- A 100 kg vacuum pump stands on two of these, one along each side, on a flat floor indoors.
- Datum: x from the front face of the pump's support, positive toward the oil case; z from the floor.
- The support's base is at z 31 mm. It rests on two steel posts per rail, 32 mm across, at x 22 and 122 mm on the rail's centre line.
- An M10 socket screw goes up through each post from below. Its head is 16 mm across and sits inside the post.
- Floor bolts: M10 at x −120 and 420 mm, on the same line.
- The oil case hangs over the rail from z 32 mm, as far as x 436 mm.
- Worst load: the hoist sets the pump down on one rail's end, with half its weight, 490 N, pushing up there.
- 2,000 a year.

The posts stand close together near the middle, while the floor bolts are 540 mm apart. When the pump lands on the case end, the rail acts as a lever 315 mm long from the nearer post: 490 × 315 = 154,000 N mm.

A flat 3 mm strip, 60 mm wide, has a section modulus of only 63 mm³ at the post's hole and would fold. With both edges bent up to 28 mm it has about 1,100 mm³, and the stress is 140 N/mm². S235 yields at 235. The bent edges still stay below the support and the case.

So the rail is a channel, laser cut from 3 mm sheet and bent, 575 mm long. Its flat side lies on the floor and the posts are welded inside. Two 18 mm holes let the 16 mm screw heads through from below. The floor bolts get 12 mm holes. The oil case covers the one at x 420 mm, so no bolt goes in there from above: it must be a stud, set in the floor first and standing about 20 mm out of it, with its nut turned from the rail's end. At each end the sides slope down over 45 mm, and the slope stops at 6 mm, above the bend.

The model, in OpenSCAD:

```openscad
// Rail. Here x runs from its middle, which is 150 mm from the front face of the pump's support; z runs from the floor.

$fn = 96;

RAIL_X = 150;
RAIL_L = 575;
RAIL_W = 60;
RAIL_H = 28;
RAIL_T = 3;
RAIL_SLOPE = 45;  // the slope starts above the bend
ANCHOR_D = 12;  // for M10 floor bolts
ANCHOR_PITCH = 540;
POST_X = [22, 122];
POST_WELL = 18;
RAIL_HOLES = concat(
    [for (side = [-1, 1]) [side * ANCHOR_PITCH / 2, ANCHOR_D]],
    [for (x = POST_X) [x - RAIL_X, POST_WELL]]
);

end = RAIL_L / 2;
bend = 2 * RAIL_T;
eps = 0.01;

module rounded_rectangle(w, h, r) {
    offset(r = r)
        square([w - 2 * r, h - 2 * r], center = true);
}

module section() {
    translate([0, RAIL_H])
        difference() {
            rounded_rectangle(RAIL_W, 2 * RAIL_H, bend);
            rounded_rectangle(RAIL_W - bend, 2 * RAIL_H - bend, RAIL_T);
        }
}

module side_profile() {
    polygon([
        [-end, 0],
        [end, 0],
        [end, bend],
        [end - RAIL_SLOPE, RAIL_H],
        [RAIL_SLOPE - end, RAIL_H],
        [-end, bend]
    ]);
}

module rail() {
    difference() {
        intersection() {
            rotate([90, 0, 90])
                linear_extrude(height = RAIL_L + 2 * eps, center = true)
                    section();
            rotate([90, 0, 0])
                linear_extrude(height = 2 * RAIL_W, center = true)
                    side_profile();
        }
        for (hole = RAIL_HOLES)
            translate([hole[0], 0, -eps])
                cylinder(d = hole[1], h = RAIL_H + 2 * eps);
    }
}

rail();
```
